- Holds the output bearing and the gear's rigid ring of a robot joint in line.
- Datum: rear face, z forward.
- Behind: motor casing, with a 114 mm spigot 3.5 mm long, a 114 × 1 O-ring and a 4 mm dowel on 122 mm.
- Rigid ring: 85 mm across, z 0 to 10, sixteen M4 × 18 from behind on 75 mm. A 62 mm cup turns inside it. Their teeth are meshed in view from behind.
- Output bearing: 115 mm outside, z 46 to 59, shoulder no smaller than 106 mm. A retainer closes the front at z 61.
- Twelve M4 screws on 122 mm run from the retainer through to the casing.
- Covers: seat 132 mm across, eight radial M3 at z 18.
- Gear torque 229 N m peak, 297 if the brake slips; tilt 800 N m, about 1,600 in an emergency stop.
- Grease stays inside.
- 20 a year.

Bearing and gear must share one axis, so a single piece holds both. It is turned from 7075 tube, which saves boring out a solid bar.

The rigid ring sits in a 3 mm deep pilot against a ledge 9 mm thick, enough for the 8 mm of thread that an M4 × 18 has left past the ring. At 297 N m each of the sixteen screws carries 297 / (0.0375 × 16) = 495 N. Behind that pilot the bore opens to 114 mm, and the teeth are in plain view while they are meshed. The ledge's 67 mm bore clears the cup.

The output bearing rests on a 5 mm shoulder with a 106 mm bore.

The twelve screw holes are 4.5 mm wide and 61 mm long. A drill would wander over that length, so they are drilled from both ends. They pass the bearing seat with 1.25 mm of wall. A small step at the rear mouth holds the O-ring; the wall there is only 0.95 mm. The tightest place in the part is the front edge, where the bearing seat's 0.5 mm chamfer leaves 0.75 mm beside each screw hole.

The model, in FreeCAD:

```python
"""Bearing housing 25. Its rear face, the brief's datum, lies at z = -76 here; z runs forward."""

import math
import FreeCAD as App
import Part
from FreeCAD import Vector

CORE_R = 66
GRIP = 0.01
ROLLER_R, ROLLER_Z, ROLLER_SHOULDERS = (45, 57.5), (-30, -17), (49, 53)  # crossed-roller bearing SX011818
RETAINER_Z = (-15, -10)
TIE_R, GEAR_ROOM_R, LEDGE, COVER_SCREW_Z = 61, 57, 9, -58
GEAR_FACE = -76
EIGHT = [22.5 + 45 * k for k in range(8)]
OVER = 0.03  # the reamer for the hole that a dowel enters
RING_R, RING, RING_BOLT_R, RING_SCREW_D, CUP_R = 42.5, 10, 37.5, 4, 31
FLIP = App.Rotation(Vector(1, 0, 0), 180)
PITCH = {3: 0.5, 4: 0.7}
POINT = 0.3  # a drill's point, in diameters


def evenly(count, first=0):
    return [first + 360 * k / count for k in range(count)]


def polar(r, angle):
    return r * math.cos(math.radians(angle)), r * math.sin(math.radians(angle))


def circle_of(r, z, angles, down=False):
    """Spots on a bolt circle."""
    return [App.Placement(Vector(*polar(r, a), z), FLIP if down else App.Rotation()) for a in angles]


def round_about(r, z, angles):
    """Spots that look outward from a cylinder."""
    return [App.Placement(Vector(*polar(r, a), z),
                          App.Rotation(Vector(0, 0, 1), a) * App.Rotation(Vector(0, 1, 0), 90)) for a in angles]


def chamfered(profile):
    """The corners of a profile; a third number chamfers that corner."""
    corners = []
    for before, here, after in zip(profile[-1:] + profile, profile, profile[1:] + profile):
        if len(here) == 2:
            corners.append(tuple(here))
            continue
        for other in (before, after):
            share = here[2] / math.dist(here[:2], other[:2])
            corners.append(tuple(h + (o - h) * share for h, o in zip(here[:2], other)))
    return corners


def turned(profile):
    """A revolved profile of (radius, z)."""
    points = [Vector(r, 0, z) for r, z in chamfered(profile)]
    face = Part.Face(Part.makePolygon(points + points[:1]))
    return face.revolve(Vector(0, 0, 0), Vector(0, 0, 1), 360)


def pilot_of(d, depth, kind):
    """Diameter and depth of the drill that goes first."""
    if kind == "tap":
        return round(d - PITCH[d] + 0.01, 1), depth + 3 * PITCH[d]
    return round(d - 0.2, 1), depth + 1


def drill(spots, d, depth, kind="clear", blind=False, above=0.2):
    """The tools that cut a set of holes."""
    r = d / 2
    end = [(0, -depth)]
    if blind:
        pilot, deep = pilot_of(d, depth, kind)
        end = [(pilot / 2, -depth), (pilot / 2, -deep), (0, -deep - POINT * pilot)]
    tool = turned([(0, above), (r, above), (r, -depth)] + end)
    return [tool.transformed(spot.toMatrix()) for spot in spots]


TIE_HOLES = circle_of(TIE_R, RETAINER_Z[0], evenly(12))
O_RING_GLAND = (0.8, 1.4)
ROLLER_SEATS = (ROLLER_R[0] + GRIP / 2, ROLLER_R[1] - GRIP / 2)
RING_ANGLES = evenly(16)


def bearing_housing():
    """It holds the roller bearing and the gear's rigid ring, so that the two splines are meshed in view before the wave generator enters."""
    seat, shoulder, bore = GEAR_FACE + RING, ROLLER_Z[0] - 5, CUP_R + 2.5
    profile = [(ROLLER_SEATS[1], RETAINER_Z[0], 0.5), (CORE_R, RETAINER_Z[0], 0.5), (CORE_R, GEAR_FACE, 0.5), (GEAR_ROOM_R + O_RING_GLAND[0], GEAR_FACE),
               (GEAR_ROOM_R + O_RING_GLAND[0], GEAR_FACE + O_RING_GLAND[1]), (GEAR_ROOM_R, GEAR_FACE + O_RING_GLAND[1]), (GEAR_ROOM_R, seat - 3),
               (RING_R, seat - 3, 0.5), (RING_R, seat), (bore, seat, 0.5), (bore, seat + LEDGE), (GEAR_ROOM_R, seat + LEDGE), (GEAR_ROOM_R, shoulder),
               (ROLLER_SHOULDERS[1], shoulder), (ROLLER_SHOULDERS[1], ROLLER_Z[0]), (ROLLER_SEATS[1], ROLLER_Z[0])]
    tools = drill(TIE_HOLES, 4.5, RETAINER_Z[0] - GEAR_FACE)  # tie screws
    tools += drill(round_about(CORE_R, COVER_SCREW_Z, EIGHT), 3, 5, "tap", True)  # cover screws
    tools += drill(circle_of(RING_BOLT_R, seat, RING_ANGLES, down=True), RING_SCREW_D, LEDGE, "tap")  # rigid ring screws
    tools += drill(circle_of(TIE_R, GEAR_FACE, [135], down=True), 4 + OVER, 5.5, "ream", True)  # clocking dowel
    return turned(profile).cut(tools)


result = bearing_housing()
Part.show(result)
```
